- The threaded heart of a star wheel that sets the drag on a fishing reel.
- It runs on a hardened stainless shaft with an M8 × 0.5 left-hand thread, and moves 2 mm along it. Two flats on the shaft, 6 mm apart, cut the thread away on both sides.
- It fits in a painted aluminium star. The star's hub has a reamed hole of 11.00 mm, 4.9 mm long, between an inner floor and an outer recess. Nothing may stand out into the recess, where a spring washer lies.
- On the inner side it pushes on a flat steel plate, 10.8 mm across, that doesn't turn. An arm of that plate lies outside 6.6 mm radius when free, and springs in to about 6.3 mm at each click.
- Thrust: up to 1,070 N. Turning the star then takes about 1.5 N m.
- Used wet with salt water, adjusted many times a day.
- One per reel, 10,000 reels a year.

A fine thread cut straight into cast aluminium would wear and seize on the steel shaft. Brass runs well on it and taps cleanly. The nut is turned, knurled, tapped and parted off in one chucking, then nickel plated against salt, with the thread masked.

Its flange, 12.6 mm across and 0.6 mm thick, faces the steel plate. The thrust goes from plate to flange to thread, so the star casting carries only the turning effort. The flange's 6.3 mm radius stays inside the plate's arm between clicks. At each click the arm springs in to about the flange's edge; it lies in the plate's own plane, so at worst it slides a few hundredths of a millimetre under the flange.

The nut is 5.4 mm long, which gives almost 11 threads. The shaft's flats leave thread on 54% of its round. Over half of that part of the cylinder the shear is 1,070 / (0.54 × π × 8 × 5.4 / 2) = 29 MPa, which brass bears easily.

The body is knurled to 11.02 mm and pressed into the 11 mm hole from the inner side, until the flange meets the star's floor. Its 4.8 mm above the flange ends 0.1 mm below the recess. A tapered end starts it straight.

The part in CadQuery (millimetres):

```python
"""Star nut."""

import cadquery as cq

KNURL_PRESS = 0.02
DRIVE_D = 8
STAR_NUT_D, STAR_NUT_L, STAR_NUT_FLANGE = 11, 5.4, (12.6, 0.6)

# Its body is knurled.
body, (flange_d, flange_t) = (STAR_NUT_D + KNURL_PRESS) / 2, STAR_NUT_FLANGE

result = (
    cq.Workplane("XZ")
    .polyline(
        [
            (DRIVE_D / 2, 0),
            (flange_d / 2, 0),
            (flange_d / 2, flange_t),
            (body, flange_t),
            (body, STAR_NUT_L - 0.5),
            (body - 0.2, STAR_NUT_L),
            (DRIVE_D / 2, STAR_NUT_L),
        ]
    )
    .close()
    .revolve(360, (0, 0, 0), (0, 1, 0))
)
```
